- Cables pass through a hollow steel axle of a robot joint and twist by up to 180° each way. This piece keeps them off the metal edges.
- Datum: the face on which the axle is bolted to a casting.
- Axle: bore 62 mm, 147 mm long, with a recess 68 mm across and 3.2 mm deep at the datum face.
- Casting below that face: 20 to 25 mm thick, with a cored hole of at least 60 mm.
- The piece must stay put without screws. The cable bundle needs 50 mm of clear width.
- Greased cables, some oil mist, up to about 60 °C.
- Two per robot, 1,000 a year.

Cables that twist thousands of times need a smooth, slippery wall with no joint in it. Acetal slides well against greased insulation and resists oil. The piece is round throughout, so it is turned, and starting from tube wastes little.

The bore is 54 mm from end to end, with chamfered mouths and no step to catch a lead. Outside, 61.5 mm slips into the 62 mm axle.

A flange, 67.5 mm across and 3 mm thick, lies in the axle's recess. The casting shuts it in with 0.2 mm of play, which holds the tube without any fastener.

Below the flange a 58 mm spout runs 25 mm on, through the rough cored hole, and reaches its far edge even in the thickest casting. Its wall is 2 mm; it carries nothing. At the other end the tube stands 2 mm out of the axle, so that the steel rim is covered too.

The part in CadQuery (millimetres):

```python
"""Main guide tube, turned all over. z = 0 is the face on which the axle is bolted to the casting; the spout points to -z."""

import cadquery as cq

LEAD_IN = 0.5
MAIN = dict(length=147, bore=62, spout=25)  # axes 1 and 2, 132 : 1
GUIDE_TUBE_WALL = 3  # the flange's thickness, and how far it stands out from the tube; the tube's own wall is 3.75 in the axle and 2 in the spout


def guide_tube(t):
    """Lines a hollow axle and, with its spout, the cored hole of the casting that the axle stands on."""
    spout, end = t["bore"] - 4, t["length"] + 2
    nose = (
        cq.Workplane("XY", origin=(0, 0, -t["spout"]))
        .circle(spout / 2)
        .extrude(t["spout"])
        .faces("<Z")
        .edges()
        .chamfer(LEAD_IN)
    )
    flange = (
        cq.Workplane("XY")
        .circle((t["bore"] - 0.5) / 2 + GUIDE_TUBE_WALL)
        .extrude(GUIDE_TUBE_WALL)
        .edges("%CIRCLE")
        .chamfer(LEAD_IN)
    )
    tube = (
        cq.Workplane("XY")
        .circle((t["bore"] - 0.5) / 2)
        .extrude(end)
        .faces(">Z")
        .edges()
        .chamfer(LEAD_IN)
    )
    return (
        tube.union(flange)
        .union(nose)
        .faces(">Z")
        .workplane(origin=(0, 0, end))
        .hole(spout - 4)
        .edges("%CIRCLE")
        .edges(cq.selectors.RadiusNthSelector(0))
        .chamfer(1)
    )


result = guide_tube(MAIN)
```
